- Stands on a cart's deck and takes the weight and pull of cable looms before they reach their plugs.
- Datum: the deck's top, 12 mm plywood, free to be drilled. It is open underneath, except that at one of a cart's two brackets a frame tube lies under the foot, from the heel to 29.5 mm from it.
- It carries two rubber-lined clips, one above the other, each on an M6 screw with a nut behind: screws 66 and 120 mm above the deck. The clips are 15 mm wide.
- Looms are up to 28 mm thick; each runs up to 25 mm above its screw.
- Load: 50 N from a snagged loom, in any direction, on the upper clip.
- Room on the deck: 65 × 50 mm.
- Dry weather, some vibration. 6 a year.

A snag on the upper loom acts 145 mm above the deck, so the bracket is mainly a cantilever. I use 3 mm S235, laser cut and bent once, 40 mm wide. Just above the bend the stress is 50 × 138 / 60 mm³ = 115 MPa, about half the yield, and the leg bends some 2 mm. A pull towards the foot's side also lifts the foot between heel and bolts: across the two bolt holes the stress is 50 × 145 / 43.5 mm³ = 167 MPa, 0.7 of the yield, and the loom moves some 5 mm in all. Aluminium of the same thickness would bend three times as far.

The leg is 132 mm high with 6.6 mm holes at 66 and 120 mm. The foot is 55 mm long and has two 5.5 mm holes for M5 bolts through the deck, 20 mm apart, so the bracket cannot turn. They lie 44 mm from the heel, so that 10 mm washers and the nuts under the deck clear the frame tube by 9.5 mm.

The inside radius is 4 mm, and the outer corners are rounded to the same so they do not cut a cable.

The part in CadQuery (millimetres):

```python
"""Loom bracket. Carries two clips, which take the looms' weight and pull before the plugs."""

import cadquery as cq

SHEET, BEND_R = 3, 4  # sheet thickness; inside radius of the bend, also radius of the outer corners
CLEAR = {3: 3.4, 4: 4.5, 5: 5.5, 6: 6.6, 8: 9}  # clearance holes
LOOM_FOOT = 55
LOOM_LEG = 132
LOOM_W = 40
LOOM_BOLT_AT = 44
LOOM_BOLTS = (-10, 10)
LOOM_HOLES = (66, 120)


def angle_bracket(foot, leg, width, foot_holes, leg_holes, t=SHEET, radius=BEND_R):
    """Bent sheet: the foot lies on z = 0 from x = -foot to 0, the leg rises with its back on x = 0. Holes are (from the heel, across, diameter)."""
    bracket = (
        cq.Workplane("XZ")
        .moveTo(-foot, 0)
        .lineTo(-(radius + t), 0)
        .tangentArcPoint((0, radius + t), relative=False)
        .lineTo(0, leg)
        .lineTo(-t, leg)
        .lineTo(-t, t + radius)
        .tangentArcPoint((-t - radius, t), relative=False)
        .lineTo(-foot, t)
        .close()
        .extrude(width / 2, both=True)
        .edges("(|Z and <X) or (|X and >Z)")
        .fillet(BEND_R)
    )
    for s, y, d in foot_holes:
        bracket = bracket.cut(cq.Workplane("XY").center(-s, y).circle(d / 2).extrude(t))
    for s, y, d in leg_holes:
        bracket = bracket.cut(cq.Workplane("YZ").center(y, s).circle(d / 2).extrude(-t))
    return bracket


LOOM_BRACKET = (LOOM_FOOT, LOOM_LEG, LOOM_W, [(LOOM_BOLT_AT, y, CLEAR[5]) for y in LOOM_BOLTS], [(z, 0, CLEAR[6]) for z in LOOM_HOLES])

result = angle_bracket(*LOOM_BRACKET)
```
